Connects a stranded wire to a riveted press-stud terminal in a toy.

- Datum: the stud's axis and the underside of the plastic.
- The stud's 2.6 mm shank passes through the tag. The tag is clamped between the plastic and a socket's floor 5.3 mm wide, and the rivet leaves 0.3 mm for it.
- Room: 5.9 mm from the axis in the wire's direction, and 2 mm below the tag's clamped part.
- Wires: half of the tags take a lead 1.3 mm over its insulation, half an inner wire of 1.0 mm.
- Children tug at the leads; the pull must not reach the soldered strands.
- Current 0.7 A, with 1.4 A at the start.
- Wires are attached before riveting.
- Needed: 400,000 a year.

The clamped thickness fixes the strip at 0.3 mm. Brass C260 conducts, bends sharply and solders easily once tinned. A progressive die makes the number needed and forms the ears on the way.

A 6.4 mm eye with a 2.7 mm hole covers the socket's floor and leaves a rim for solder. The strands lie along a 0.8 mm tail and part of the way round the eye, so the current does not depend on the narrow tail.

At the tail's end, 5.6 mm from the axis, two ears, 1.5 mm long, close over the insulation. They leave a space 1.4 mm wide and 0.8 mm high, which squeezes the 1.3 mm lead to just under 80% of its section and also flattens the 1.0 mm wire. A tug therefore ends at the ears. Closed, the tag is 1.4 mm high and fits the 2 mm of room.

CAD program (build123d, mm):

```python
"""Solder tag, drawn upside down: its back, which lies against the plastic, is on z = 0, and z points down from there. The strands are soldered along the tail and a quarter round the eye, and two ears close over the insulation."""

from math import radians
from build123d import *

STRIP = 0.3  # thickness of the brass strip
RIVET_HOLE = 2.7
TAG_D, TAG_W, TAG_REACH = 6.4, 0.8, 5.6
EAR_L, EAR_BEND, EAR_ROOM, EAR_SEAM = 1.5, 0.3, 0.8, 0.2  # as strain relief, the ears squeeze a lead to 78% of its section
EAR_REST = EAR_ROOM - 2 * EAR_BEND + radians(90) * (EAR_BEND + STRIP / 2) + (TAG_W - EAR_SEAM) / 2  # upright, before it is closed


def outline(*corners):
    """A closed sketch through corners (x, y), or (x, y, radius) where they are round."""
    with BuildSketch(mode=Mode.PRIVATE) as shape:
        Polygon(*[c[:2] for c in corners], align=None)
        for x, y, *radius in corners:
            if radius:
                fillet(shape.vertices().sort_by_distance((x, y))[0], radius[0])
    face = shape.sketch.face()
    return Sketch([face if face.normal_at().Z > 0 else -face])


closed = True

inner, outer, outside = TAG_W / 2 + EAR_BEND, TAG_W / 2 + EAR_BEND + STRIP, EAR_BEND + STRIP
if closed:
    roof = STRIP + EAR_ROOM
    tip = [(outer, roof + STRIP, outside), (EAR_SEAM / 2, roof + STRIP), (EAR_SEAM / 2, roof), (inner, roof, EAR_BEND)]
else:
    tip = [(outer, outside + EAR_REST), (inner, outside + EAR_REST)]
with BuildPart() as tag:
    with BuildSketch():
        Circle(TAG_D / 2)
        Rectangle(TAG_REACH, TAG_W, align=(Align.MIN, Align.CENTER))
        Circle(RIVET_HOLE / 2, mode=Mode.SUBTRACT)
    extrude(amount=STRIP)
    extrude(Plane.YZ.offset(TAG_REACH) * outline((0, 0), (outer, 0, outside), *tip, (inner, STRIP, EAR_BEND), (0, STRIP)), -EAR_L)
    mirror(about=Plane.XZ)

result = tag.part
```
